A spiral disc moves three chuck jaws together, 6 mm per turn, and must hold them when the key is out. Distances run back from the chuck's front wall.

It turns on a 49.97 mm hub in a 94 mm cavity. A fixed ring, 50.2 to 60 mm across, faces its back at 12.05 mm. Jaw teeth are 2.9 mm thick, curved to 25 and 46 mm radius, with tips reaching 3 mm behind the wall; they work between radii of about 27 and 45 mm.

Three bevel pinions drive it from behind, at about 5 to 1. Their axes cross the chuck's axis at 22 mm. They have 9 teeth, module 2 at the heel, 25 degrees, 13 mm face and +0.5 profile shift.

Loads: 60 N m on one pinion; 7.9 kN per jaw, up to 11 when freshly oiled. We can grind round and flat faces only. 600 a year.

Since the spiral cannot be ground, it must keep its shape in hardening. The disc is turned from tempered 31CrMoV9, its spiral and gear teeth are milled, and it is nitrided without a quench. Only the bore and the flat thrust faces are ground afterwards.

The gear has 46 teeth, a ratio of 5.11, so 60 N m at the key becomes 307 N m here.

The ridge is 2.9 mm thick, which leaves 0.2 mm play beside the jaw teeth. It makes 2.8 turns between radii of 27.5 and 44.5 mm, climbing at 2 to 1.2 degrees; friction holds that slope without the key. It stands 4.45 mm high, so its R1.5 root fillets stay below the jaw teeth's tips. That root is the critical place and needs a proof test.

The rim is 92.5 mm. At 11.95 mm between thrust faces, the disc has 0.1 mm end float.

CAD program (CadQuery, mm):

```python
"""Scroll. Heights count forward from the chuck's back face; the inside of its front wall is at 43."""

from math import acos, atan2, cos, hypot, pi, radians, sin, tan
import cadquery as cq

CHUCK_D = 125
CHUCK_L = 58
CAVITY_TOP = 43
HUB_D = 50
MODULE, PINION_TEETH, SCROLL_TEETH, FACE_W = 2, 9, 46, 13
PRESSURE, ADDENDUM, FLANK_DEPTH, SHIFT, BACKLASH = radians(25), 0.85, 0.72, 0.5, 0.2
CONE_L = MODULE * hypot(PINION_TEETH, SCROLL_TEETH) / 2
TOE = 1 - FACE_W / CONE_L
SCROLL_GEAR = (SCROLL_TEETH, PINION_TEETH, -SHIFT)
PINION_Z = 21
SCROLL_D, SCROLL_BACK, END_PLAY = 92.5, 31, 0.05
SCROLL_TOP = CAVITY_TOP - END_PLAY
PITCH, RIDGE_W, RIDGE_FLOOR, SPIRAL_R, SPIRAL_SWEEP, SPIRAL_ARC = 6, 2.9, 38.5, 27.5, 1020, 60
ROOT_R = 1.5  # ridge and jaw teeth bear on a line, so their roots are fully rounded


def heel_plane(teeth, mate, shift):
    """Touches a bevel gear's back cone at the pitch circle, x up the tooth; the apex is the origin."""
    cone = atan2(teeth, mate)
    along = cq.Vector(sin(cone), 0, cos(cone))
    return cq.Plane(origin=along * CONE_L, xDir=(cos(cone), 0, -sin(cone)), normal=along)


def tip_corners(gear):
    """Radius and height of the tooth tips at toe and heel."""
    tip = heel_plane(*gear).toWorldCoords((MODULE * (ADDENDUM + gear[2]), 0))
    return [(tip.x * TOE, tip.z * TOE), (tip.x, tip.z)]


def gap_section(teeth, mate, shift):
    """The gap between two teeth on the heel plane: involute flanks and a round root."""
    pitch_r = CONE_L * teeth / mate
    base_r = pitch_r * cos(PRESSURE)
    low, high = max(base_r, pitch_r - MODULE * (FLANK_DEPTH - shift)), pitch_r + MODULE * (ADDENDUM + shift + 0.15)
    half = (MODULE * (pi / 4 - shift * tan(PRESSURE)) + BACKLASH / 4) / pitch_r - (tan(PRESSURE) - PRESSURE)
    flank = []
    for k in range(6):
        r = low + (high - low) * k / 5
        turn = half + tan(acos(base_r / r)) - acos(base_r / r)
        flank.append((r * cos(turn) - pitch_r, r * sin(turn)))
    mirrored = [(x, -y) for x, y in flank]
    return (
        cq.Workplane("XY")
        .spline(flank[::-1])
        .tangentArcPoint(mirrored[0], relative=False)
        .spline(mirrored)
        .threePointArc((high - pitch_r, 0), flank[-1])
        .wire()
        .val()
    )


def tooth_gap(gear):
    """The gap tapers toward the apex, and runs out past toe and heel."""
    section = gap_section(*gear)
    heel = cq.Location(heel_plane(*gear))
    sections = [
        section.scale(1 + run / CONE_L).moved(heel * cq.Location((0, 0, run)))
        for run in (-FACE_W - 2, 2)
    ]
    return cq.Solid.makeLoft(sections, True)


def spiral(angle, offset=0):
    """A point beside the middle of the scroll's ridge."""
    r = SPIRAL_R + offset + PITCH * angle / 360
    return r * cos(radians(angle)), r * sin(radians(angle))


def spiral_arcs(start, end, offset=0):
    """Start, middle and end of each arc of the spiral."""
    return [[spiral(angle + SPIRAL_ARC * k / 2, offset) for k in range(3)] for angle in range(start, end, SPIRAL_ARC)]


def ridge_section():
    """The closed outline of the ridge, with round ends, on the scroll's floor."""
    outer = spiral_arcs(0, SPIRAL_SWEEP, RIDGE_W / 2)
    inner = spiral_arcs(0, SPIRAL_SWEEP, -RIDGE_W / 2)
    ridge = cq.Workplane("XY", origin=(0, 0, RIDGE_FLOOR)).moveTo(*outer[0][0])
    for _, middle, end in outer:
        ridge = ridge.threePointArc(middle, end)
    ridge = ridge.sagittaArc(inner[-1][2], -RIDGE_W / 2)
    for start, middle, _ in reversed(inner):
        ridge = ridge.threePointArc(middle, start)
    return ridge.sagittaArc(outer[0][0], -RIDGE_W / 2).wire()


def scroll_back():
    """The back of the turned blank, from the land that faces the fixed ring to the rim."""
    (toe_r, toe), (heel_r, heel) = tip_corners(SCROLL_GEAR)
    return [(toe_r, SCROLL_BACK), (toe_r, PINION_Z + toe), (SCROLL_D / 2, PINION_Z + heel * SCROLL_D / 2 / heel_r)]


gap = tooth_gap(SCROLL_GEAR)
gaps = (
    cq.Workplane("XY", origin=(0, 0, PINION_Z))
    .polarArray(0, 0, 360, SCROLL_TEETH)
    .eachpoint(lambda loc: gap.moved(loc))
)

# radius and height of the turned blank, bored for the hub
blank = (
    cq.Workplane("XZ")
    .polyline([(HUB_D / 2, SCROLL_BACK), *scroll_back(), (SCROLL_D / 2, CHUCK_L), (HUB_D / 2, CHUCK_L)])
    .close()
    .revolve(360, (0, 0, 0), (0, 1, 0))
)

scroll = (
    cq.Workplane("XY")
    .circle(CHUCK_D / 2)
    .extrude(RIDGE_FLOOR)
    .union(ridge_section().extrude(SCROLL_TOP - RIDGE_FLOOR))
    .edges()
    .filter(lambda e: abs(e.Center().z - RIDGE_FLOOR) < 0.1 and not e.IsClosed())
    .fillet(ROOT_R)
    .intersect(blank)
    .cut(gaps)
)

result = scroll
```
